Design the body of a robot's elbow joint, 3,000 a year, proof against dust and splashes. From the point where joint axis z meets arm axis x, it seats on z: a Ø72 mm lip seal from −41 to −37.6, a Ø70 gear up to −20 with twelve M2.5 screws on Ø64.6, a Ø55 bearing plate 2.5 thick, a Ø50 stator up to 1.5 with leads toward +x, and a Ø24 bearing with spring from 6.3 to 12.5. An arm tube enters at x = 51 with a Ø66 spigot, Ø64 sealed nose, 3 mm pin and eight radial M2.5 screws. At z = 14 stand M3 cap posts (60, 180, 300°) and M2.5 board posts (90, 210, 270°) on Ø62, and a sliding Ø4 brake pin on Ø56 at 120° with an M3 stop screw beside it. A Ø76 cap closes a plane tilted 22° through z = 23.5, rising toward +x. Torque peaks at 28 Nm, or 60 when the brake slips.

Five seats on one axis, a side port and a cap opening make a T-shaped shell with three ways in. At 3,000 a year I die cast it in A380, with one core drawn from each opening and 1.5° of draft. Aluminium also carries the stator's heat to the outside.

The cast rooms leave at least 0.3 mm to machine on the seats. These step down from Ø72 to Ø24, so all five are bored from the output end and stay in line. The barrel is Ø76 to match the cap, which leaves 3 mm round the gear.

Sixty newton metres on twelve screws at 32.3 mm radius is 155 N each, little for M2.5.

The deck at z = 14 is higher than the low side of the slanted rim, at 8.1 mm, so it rises into the cap inside a drafted drum. Ribs under it take the post threads, and a blind hole 20.5 mm deep guides the brake pin.

CAD program (CadQuery, mm):

```python
"""Medium housing."""

import math
import cadquery as cq

LEAD_IN = 0.4
DRAFT = 1.5
TAPER = math.tan(math.radians(DRAFT))
CAST_STOCK = 0.5
PITCH = {2: 0.4, 2.5: 0.45, 3: 0.5, 4: 0.7, 6: 1}
CLEARANCE = {2.5: 2.9, 3: 3.4, 4: 4.5, 6: 6.6}
CLOCK_PIN_D = 3
CLOCK_SLOT_W = 3.1
NOSE_STEP, NOSE_L, NOSE_LEAD = 1, 3.5, 0.7  # the seal's bore has a lead-in of 30 degrees
SEAL_W, SEAL_SUNK = 3, 0.4
PLATE_T, PLATE_LIP = 2.5, 1
END_WINDING = 4
DECK_T, DECK_LIP = 3, 1.5
PRELOAD_H = 1.2
COLUMN_ANGLES, COLUMN_W, COLUMN_THREAD, COLUMN_DRILL = (60, 180, 300), 5.5, 7, 8.5
MOUNT_ANGLES, MOUNT_W, MOUNT_SCREW = (90, 210, 270), 5, 2.5  # the columns carry the cap alone, and the mounts the board alone
LEAD_WINDOW_W = 11
BRAKE_ANGLE = 120
BRAKE_RIB_W = 7
BRAKE_PIN_D = 4
BRAKE_HOLE = 20.5
STOP_AT = (2, 5.4)
FLUTE_W, FLUTE_REACH, FLUTE_ROOF = 4.5, 5, 5  # cores out the rib under the stop
CAP_LIP_IN, CAP_LIP_H, CAP_LIP_PLAY, DECK_IN = 1.5, 2.5, 0.15, 3.9

# Heights are measured along the axis from the side port's centre line.
radius = 38  # barrel
out = 41  # down to the housing's output face
port = 51  # out to the end of the side port
neck = 7  # length of a connection, and width of its flat ring
blend = 5  # between barrel and port
rim = 23.5  # up to the middle of the slanted rim
slant = 22
top = 54  # up to the top of the cap
neck_screw = 2.5
neck_screws = 8
roller_w = 12.5
brim_t = 2
screw = 2.5
gear_screws = 12
gear_screw_l = 20
stator_r = 25
stator_l = 19
bearing_r = 12
bearing_w = 5

port_r = radius - 0.5
neck_r = radius - 1.8
socket_r = radius - 5
socket_depth = neck + 0.5
nose_depth = socket_depth + NOSE_L
nose_r = socket_r - NOSE_STEP
throat_r = nose_r - CAST_STOCK
gear_r = radius - 3
seal_seat_r = gear_r + 1
gear_screw_r = gear_r - screw - 0.2
plate_r = stator_r + 2.5
column_r = radius - 7
brake_r = stator_r + 3
gear_face = -out + SEAL_W + screw + 1
web = gear_face + roller_w + brim_t
web_top = gear_face + gear_screw_l
front_bearing = web + PLATE_LIP
stator_low = front_bearing + bearing_w + 0.5
stator_top = stator_low + stator_l
rear_bearing = stator_top + 0.8
deck = rear_bearing + bearing_w + PRELOAD_H + DECK_LIP


def turned(corners, rounds=()):
    """A body revolved about the z axis from its half section; each round is a corner and its radius."""
    section = cq.Sketch().polygon([*corners, corners[0]])
    for (r, z), size in rounds:
        section = section.reset().vertices(cq.selectors.NearestToPointSelector((r, z, 0))).fillet(size)
    return cq.Workplane("XZ").placeSketch(section.reset()).revolve(360, (0, 0), (0, 1))


def around(tool, r, z, angles):
    """Copies of a tool, spread about the z axis."""
    tool = tool.translate((r, 0, z))
    return cq.Workplane("XY").newObject([tool.rotate((0, 0, 0), (0, 0, 1), a).val() for a in angles])


def spaced(count, first=0.5):
    return [(k + first) * 360 / count for k in range(count)]


def rim_plane(lift=0):
    """The plane of the slanted rim, or one parallel to it."""
    a = math.radians(slant)
    return cq.Plane(origin=(0, 0, rim + lift / math.cos(a)), xDir=(math.cos(a), 0, math.sin(a)),
                    normal=(-math.sin(a), 0, math.cos(a)))


def rim_plug(rows):
    """A body that is round about the axis and lies along the slanted rim; each row is a lift above the rim and a depth under the barrel's skin."""
    stretch = 1 / math.cos(math.radians(slant))
    wires = [cq.Workplane(rim_plane(lift)).ellipse((radius - inset) * stretch, radius - inset).val() for lift, inset in rows]
    return cq.Workplane(obj=cq.Solid.makeLoft(wires, True))


def tapped_hole(d, thread_depth, depth):
    """A drilled hole from z = 0 downward, with its point and its thread."""
    drill = d - PITCH[d]
    return turned([(0, 0), (d / 2, 0), (d / 2, -thread_depth), (drill / 2, -thread_depth),
                   (drill / 2, -depth), (0, -depth - 0.3 * drill)])


def pin_hole(d, depth, mouth):
    """A drilled hole from z = 0 downward, with its point and its countersunk mouth."""
    return turned([(0, 0), (mouth / 2, 0), (d / 2, (d - mouth) / 2), (d / 2, -depth), (0, -depth - 0.3 * d)])


def socket_cut():
    """What machining takes from a connection's outer half: neck, socket, seal bore, countersunk holes and clocking slot.
    The O-ring passes the screw holes and the slot without touching them."""
    head, hole = 1.12 * neck_screw, CLEARANCE[neck_screw] / 2
    countersunk = turned([(0, 0.4), (head + 0.4, 0.4), (hole, hole - head), (hole, -4), (0, -4)])
    countersunk = countersunk.rotate((0, 0, 0), (0, 1, 0), 90)
    slot_depth = neck / 2 + CLOCK_PIN_D / 2 + 0.2
    slot = cq.Workplane("XY", origin=(socket_r + 1.5, 0, -slot_depth)).box(6, CLOCK_SLOT_W, slot_depth, centered=(True, True, False))
    return (
        turned([(0, 1), (radius + 1, 1), (radius + 1, -neck), (neck_r, -neck), (neck_r, 0),
                (socket_r + LEAD_IN, 0), (socket_r, -LEAD_IN), (socket_r, -socket_depth),
                (nose_r + LEAD_IN, -socket_depth), (nose_r, -socket_depth - NOSE_LEAD),
                (nose_r, -nose_depth), (0, -nose_depth)])
        .union(around(countersunk, neck_r, 0.1 - neck / 2, spaced(neck_screws)))
        .union(slot)
    )


def deck_drum():
    """Bounds the deck and its ribs where they rise past the low side of the rim, into the cap"""
    r, tall = radius - DECK_IN, deck + CAST_STOCK
    return cq.Workplane(obj=cq.Solid.makeCone(r + TAPER * tall, r, tall))


def housing_skin():
    """The T of barrel and side port, blended where they meet and cut off at the slanted rim."""
    barrel = cq.Workplane(cq.Plane((0, 0, -out), (-1, 0, 0), (0, 0, 1))).circle(radius).extrude(out + top + 20)
    side = cq.Workplane(cq.Plane((0, 0, 0), (0, 0, -1), (1, 0, 0))).circle(port_r).extrude(port)
    above_rim = cq.Workplane(rim_plane()).rect(300, 300).extrude(150)
    return (
        barrel.union(side)
        .edges().filter(lambda e: e.geomType() not in ("LINE", "CIRCLE")).fillet(blend)
        .cut(above_rim)
        .union(deck_drum())
    )


def gear_room():
    """As cast from the output end: the rooms of gear, motor and rear bearing"""
    low, roof = -out - 2, deck - DECK_T
    gear, motor, seat = gear_r - 0.3, stator_r - 0.3, bearing_r - CAST_STOCK
    lip = deck - DECK_LIP - CAST_STOCK
    gear_corner = (gear - TAPER * (web - low), web - CAST_STOCK)
    motor_corner = (motor - TAPER * (roof - web), roof)
    bearing_corner = (bearing_r + 2.6, roof)
    room = turned(
        [(0, low), (gear, low), gear_corner, (motor, web - CAST_STOCK), motor_corner,
         bearing_corner, (bearing_r + 2.2, rear_bearing), (seat + 0.2, rear_bearing),
         (seat - 0.2, lip), (bearing_r - 1.8, lip), (bearing_r - 2, deck + CAST_STOCK), (0, deck + CAST_STOCK)],
        [(gear_corner, 0.8), (motor_corner, 1), (bearing_corner, 1)],
    )
    flute = (
        cq.Workplane("XY", origin=(brake_r - FLUTE_REACH / 2, STOP_AT[1], web - 1))
        .placeSketch(cq.Sketch().rect(3 * FLUTE_REACH, FLUTE_W).vertices().fillet(1.5).reset())
        .extrude(deck - FLUTE_ROOF - web + 1, taper=DRAFT)
        .rotate((0, 0, 0), (0, 0, 1), BRAKE_ANGLE)
    )
    return room.union(flute)


def barrel_inside_r(z):
    return radius - 3.9 + TAPER * (z - web_top)


def cap_room():
    """As cast from the cap's end: the room above the deck and round the motor sleeve, less the ribs of columns, mounts and brake,
    and the rebate for the cap's lip"""
    floor, high = deck + CAST_STOCK, top + 10
    tall, sill = floor - web_top + 1, stator_top - END_WINDING - 0.5
    sleeve = stator_r + 2.2
    sleeve_corner = (sleeve + TAPER * tall, web_top)
    barrel_corner = (barrel_inside_r(web_top), web_top)
    room = turned(
        [(0, floor), (sleeve, floor), sleeve_corner, barrel_corner, (barrel_inside_r(high), high), (0, high)],
        [(sleeve_corner, 1.5), (barrel_corner, 1.5)],
    )
    for angle, right, left in [*((a, COLUMN_W / 2, COLUMN_W / 2) for a in COLUMN_ANGLES), *((a, MOUNT_W / 2, MOUNT_W / 2) for a in MOUNT_ANGLES),
                               (BRAKE_ANGLE, BRAKE_RIB_W / 2, STOP_AT[1] + BRAKE_RIB_W / 2)]:
        rib = [(-right, floor), (left, floor), (left + TAPER * tall, floor - tall), (-right - TAPER * tall, floor - tall)]
        room = room.cut(
            cq.Workplane("YZ", origin=(column_r, 0, 0)).polyline(rib).close().extrude(8, both=True)
            .rotate((0, 0, 0), (0, 0, 1), angle)
        )
    rebate = rim_plug([(-CAP_LIP_H - 0.5, CAP_LIP_IN), (CAP_LIP_H + 0.5, CAP_LIP_IN - 2 * CAP_LIP_PLAY)])
    # window for the motor's leads, whose block keys the stator
    window = (
        cq.Workplane("XY", origin=(stator_r + 0.5, 0, sill))
        .placeSketch(cq.Sketch().rect(7, LEAD_WINDOW_W).vertices().fillet(1).reset())
        .extrude(deck + 2 - sill, taper=-3)
    )
    return room.union(rebate.cut(deck_drum())).union(window)


def port_room():
    """As cast from the side port, up to the barrel's inside and the wall round the gear"""
    mouth, high, sill = socket_r - 0.3, top + 10, web_top + 2.5
    floor = port - socket_depth + CAST_STOCK
    room = turned([(0, 0), (throat_r - TAPER * floor, 0), (throat_r, floor), (mouth - TAPER * (port + 2 - floor), floor),
                   (mouth, port + 2), (0, port + 2)])
    barrel = turned([(0, -out), (radius - 0.3, -out), (radius - 0.3, sill - 0.5),
                     (barrel_inside_r(sill), sill), (barrel_inside_r(high), high), (0, high)])
    return room.rotate((0, 0, 0), (0, 1, 0), 90).cut(barrel.rotate((0, 0, 0), (0, 0, 1), 180))


def housing_seats():
    """Radius, mouth and floor of the seats that are bored in line: lip seal, gear, bearing plate, stator, rear bearing."""
    seal_stop = -out + SEAL_SUNK + SEAL_W
    return [(seal_seat_r, -out, seal_stop), (gear_r, seal_stop, web), (plate_r, web, web + PLATE_T),
            (stator_r, web + PLATE_T, stator_top - END_WINDING), (bearing_r, rear_bearing, deck - DECK_LIP)]


part = housing_skin().cut(gear_room()).cut(cap_room()).cut(port_room())

for r, mouth, floor in housing_seats():
    part = part.cut(turned([(0, mouth), (r + LEAD_IN, mouth), (r, mouth + LEAD_IN), (r, floor), (0, floor)]))
part = part.cut(cq.Workplane("XY", origin=(0, 0, rear_bearing)).circle(bearing_r - DECK_LIP).extrude(deck + 1 - rear_bearing))
part = part.cut(cq.Workplane("XY", origin=(0, 0, deck)).circle(barrel_inside_r(deck) - 0.2).extrude(1))

gear_hole = tapped_hole(screw, web_top - web + 1.5, web_top - web + 2.5).rotate((0, 0, 0), (1, 0, 0), 180)
column_hole = tapped_hole(3, COLUMN_THREAD, COLUMN_DRILL)
mount_hole = tapped_hole(MOUNT_SCREW, COLUMN_THREAD, COLUMN_DRILL)
brake_hole = pin_hole(BRAKE_PIN_D, BRAKE_HOLE, mouth=BRAKE_PIN_D + 2 * LEAD_IN)
side_port = cq.Plane(origin=(port, 0, 0), xDir=(0, 0, 1), normal=(1, 0, 0))

result = (
    part
    .cut(around(gear_hole, gear_screw_r, web, spaced(gear_screws, 0)))
    .cut(around(column_hole, column_r, deck, COLUMN_ANGLES))
    .cut(around(column_hole.translate((*STOP_AT, 0)), brake_r, deck, [BRAKE_ANGLE]))
    .cut(around(mount_hole, column_r, deck, MOUNT_ANGLES))
    .cut(around(brake_hole, brake_r, deck, [BRAKE_ANGLE]))
    .cut(cq.Workplane(obj=socket_cut().val().moved(side_port.location)))
)
```
